- Closes the rear of a small electric motor and carries its rear bearing. Datum: the motor's axis and the end face of the stator stack, z outward.
- Stack: 56.2 mm square, bore 35.000 to 35.016 mm. The bearing must sit true to that bore; the rotor gap is 0.07 mm.
- Bearing: 26 mm outside, with a metal shield on each side, from z = 0 to 8. Behind it come a spring washer and a shim, together 1.3 mm, pushing with 50 N. Side load 22 N.
- Coil ends, board and wires fill an octagon 25.3 mm from axis to flats, outside a radius of 18.5 mm, up to z = 9.0.
- Four M3 screws arrive at x ±25, y ±16 mm and reach z = 9.2; each pulls 1,000 N.
- A rubber grommet sits in the middle of the −y side: neck 7 mm wide with a round end, centred at z = 5.75; inner lip 10 mm wide, 25.5 to 26.5 mm from the axis.
- Corners stay clear for M5 bolt heads, 8.5 mm across, at ±23.57 mm.
- Depth at most 13 mm. Dry, dusty workshop. 20,000 a year.

The bearing's centre matters most, so I turn the stack face, a 34.99 mm spigot and the 26.007 mm seat in one chucking. The spigot enters the bore by 1 mm. The seat is 9.3 mm deep: 8 for the bearing, 1.3 for washer and shim. That leaves a 2.2 mm floor in an 11.5 mm bell.

The rest is die-cast A380. At 20,000 a year a die pays, and the octagonal coil room would be slow to mill. The room is 9.6 mm deep, 0.6 mm more than the wires need, and has 2° of draft. The outside has 1° and follows the stack, with recessed corners.

The M3 threads are cut straight into the casting. The screws engage over about 9 mm, three diameters, so inserts aren't needed.

For the grommet the wall is thinned to about 1.4 mm, with a U-notch open toward the stack. The die can form it without a slide, and the grommet slides in as the stack closes it. A 10 mm hole goes through the middle of the floor. The shaft ends short of it, so only the bearing's shield keeps the dust from the balls.

The model, in CadQuery:

```python
"""Rear bell."""

import math
import cadquery as cq

LENGTH = 100  # rear face to mounting face
BELL = 11.5  # length of each end bell
BODY = 56.2  # across the stack
SIDE = 38.1  # width of a side between the corner recesses
RECESS_R = 4.5
EDGE_R = 1.5
FLANGE = 56.4
SHAFT_HOLE = 10
SCREW_D = 3
SCREW_GRID = (50, 32)
DRAFT = 1
CORE_DRAFT = 2
STOCK = 0.4  # left on faces that are turned
CAST_R = 0.8
POCKET = 25.9  # axis to the flats of the octagonal room for the coil ends
POCKET_R = 1.5
REAR_POCKET = 9.6
BOSS_D = 36
SPIGOT_D = 34.99  # 0.01 of play in the stator bore
SPIGOT_H = 1
SPIGOT_RELIEF = 0.2  # keeps the boss off the pole teeth
SEAT_D = 26.007  # the middle of H6 for bearing 6000
LEAD_IN = 0.3
SHEET = 0.5
POLES = 8
POLE_STEP = 360 / POLES
CORE_SHEETS = 22
CORE = CORE_SHEETS * SHEET
SEGMENTS = 3
MAGNET_T = 2
SEGMENT = 2 * CORE + MAGNET_T
ROTOR = SEGMENTS * SEGMENT
ROTOR_Z = (LENGTH - ROTOR) / 2
BEARING_W = 8
REAR_SPACER = 2.5
WAVE_H = 0.8  # 1.3 when free: it pushes with 50 N
SHIM_T = 0.5  # chosen from 0.1 to 1 to suit the stacks, which sets the preload
REAR_BEARING_Z = ROTOR_Z - REAR_SPACER - BEARING_W
REAR_FLOOR = REAR_BEARING_Z - WAVE_H - SHIM_T
REAR_SEAT = BELL - REAR_FLOOR
EXIT_Z = BELL / 2
EXIT_W = 7
EXIT_WALL = 26.7  # axis to the inside of the thinned wall at the cable notch
EXIT_ROOM_W = 13


def tan(angle):
    return math.tan(math.radians(angle))


def body_outline(width):
    """A square with its corners recessed for the mounting bolts."""
    a, b = width / 2, SIDE / 2
    points = [(a, -b), (a, b), (b, b), (b, a), (-b, a), (-b, b), (-a, b), (-a, -b), (-b, -b), (-b, -a), (b, -a), (b, -b)]
    return (
        cq.Sketch()
        .polygon([*points, points[0]])
        .vertices("not (>X or <X or >Y or <Y)")
        .fillet(RECESS_R)
        .reset()
        .vertices(">X or <X or >Y or <Y")
        .fillet(EDGE_R)
        .reset()
    )


def octagon(apothem, corner_r):
    radius = apothem / math.cos(math.radians(POLE_STEP / 2))
    return cq.Sketch().regularPolygon(radius, POLES, POLE_STEP / 2).vertices().fillet(corner_r).reset()


def coil_room(depth):
    """What the die's core leaves open in a bell: an octagonal room round the bearing boss."""
    return (
        cq.Workplane("XY", origin=(0, 0, -STOCK))
        .placeSketch(octagon(POCKET, POCKET_R))
        .extrude(STOCK + depth, taper=CORE_DRAFT)
        .faces(">Z")
        .edges()
        .fillet(CAST_R)
    )


def revolved(points, corner):
    """A section turned about the axis, with a cast fillet at one corner."""
    section = (
        cq.Sketch()
        .polygon([*points, points[0]])
        .vertices(cq.selectors.NearestToPointSelector((*corner, 0)))
        .fillet(CAST_R)
        .reset()
    )
    return cq.Workplane("XZ").placeSketch(section).revolve(360, (0, 0, 0), (0, 1, 0))


def bearing_boss(depth):
    """The boss as cast, with a fillet at the floor of the coil room."""
    top, foot = -SPIGOT_H - STOCK, BOSS_D / 2 + (depth + SPIGOT_H + STOCK) * tan(CORE_DRAFT)
    points = [(0, top), (BOSS_D / 2, top), (foot, depth), (foot + 2 * CAST_R, depth), (foot + 2 * CAST_R, depth + STOCK), (0, depth + STOCK)]
    return revolved(points, (foot, depth))


def cored_seat(seat):
    """The bearing seat as cast."""
    top, floor, mouth = -SPIGOT_H - STOCK, seat - STOCK, SEAT_D / 2 - STOCK
    corner = (mouth - (floor - top) * tan(CORE_DRAFT), floor)
    return revolved([(0, top), (mouth, top), corner, (0, floor)], corner)


def turned_seat(seat):
    """What the lathe takes from a bell in one chucking: stack face, spigot and bearing seat."""
    spigot, bore, clear = SPIGOT_D / 2, SEAT_D / 2, -SPIGOT_H - 2 * STOCK
    points = [
        (0, clear), (FLANGE, clear), (FLANGE, 0), (BOSS_D / 2 + 1, 0), (BOSS_D / 2 + 1, SPIGOT_RELIEF), (spigot, SPIGOT_RELIEF),
        (spigot, LEAD_IN - SPIGOT_H), (spigot - LEAD_IN, -SPIGOT_H), (bore + LEAD_IN, -SPIGOT_H), (bore, LEAD_IN - SPIGOT_H),
        (bore, seat), (0, seat),
    ]
    return cq.Workplane("XZ").polyline(points).close().revolve(360, (0, 0, 0), (0, 1, 0))


def rear_bell_outside():
    return (
        cq.Workplane("XY", origin=(0, 0, -STOCK))
        .placeSketch(body_outline(BODY))
        .extrude(BELL + STOCK, taper=DRAFT)
        .faces(">Z")
        .edges()
        .fillet(CAST_R)
    )


def exit_notch(start):
    """The U round the cable, open toward the stack."""
    flare = EXIT_W / 2 + (EXIT_Z - start) * tan(CORE_DRAFT)
    return (
        cq.Workplane("XZ", origin=(0, -POCKET, 0))
        .moveTo(-EXIT_W / 2, EXIT_Z)
        .lineTo(-flare, start)
        .lineTo(flare, start)
        .lineTo(EXIT_W / 2, EXIT_Z)
        .threePointArc((0, EXIT_Z + EXIT_W / 2), (-EXIT_W / 2, EXIT_Z))
        .close()
        .extrude(BODY / 2 - POCKET + 1)
    )


def exit_room():
    outline = cq.Sketch().rect(EXIT_ROOM_W, 2 * (EXIT_WALL - POCKET + 1)).vertices().fillet(CAST_R).reset()
    return (
        cq.Workplane("XY", origin=(0, -POCKET + 1, -STOCK))
        .placeSketch(outline)
        .extrude(STOCK + REAR_POCKET, taper=DRAFT)
    )


def rear_bell_casting():
    return (
        rear_bell_outside()
        .cut(coil_room(REAR_POCKET))
        .union(bearing_boss(REAR_POCKET))
        .cut(cored_seat(REAR_SEAT))
        .cut(exit_room())  # the wall is thinned for the grommet
        .cut(exit_notch(-STOCK))
    )


bell = rear_bell_casting().cut(turned_seat(REAR_SEAT))
bell = (
    bell.copyWorkplane(cq.Workplane("XY", origin=(0, 0, BELL)))
    .pushPoints([(0, 0)])
    .cskHole(SHAFT_HOLE, SHAFT_HOLE + 2 * LEAD_IN, 90)
)
bell = (
    bell.copyWorkplane(cq.Workplane(cq.Plane((0, 0, 0), (1, 0, 0), (0, 0, -1))))
    .rarray(*SCREW_GRID, 2, 2)  # tapped M3
    .cskHole(SCREW_D, SCREW_D + 2 * LEAD_IN, 90)
)

result = bell
```
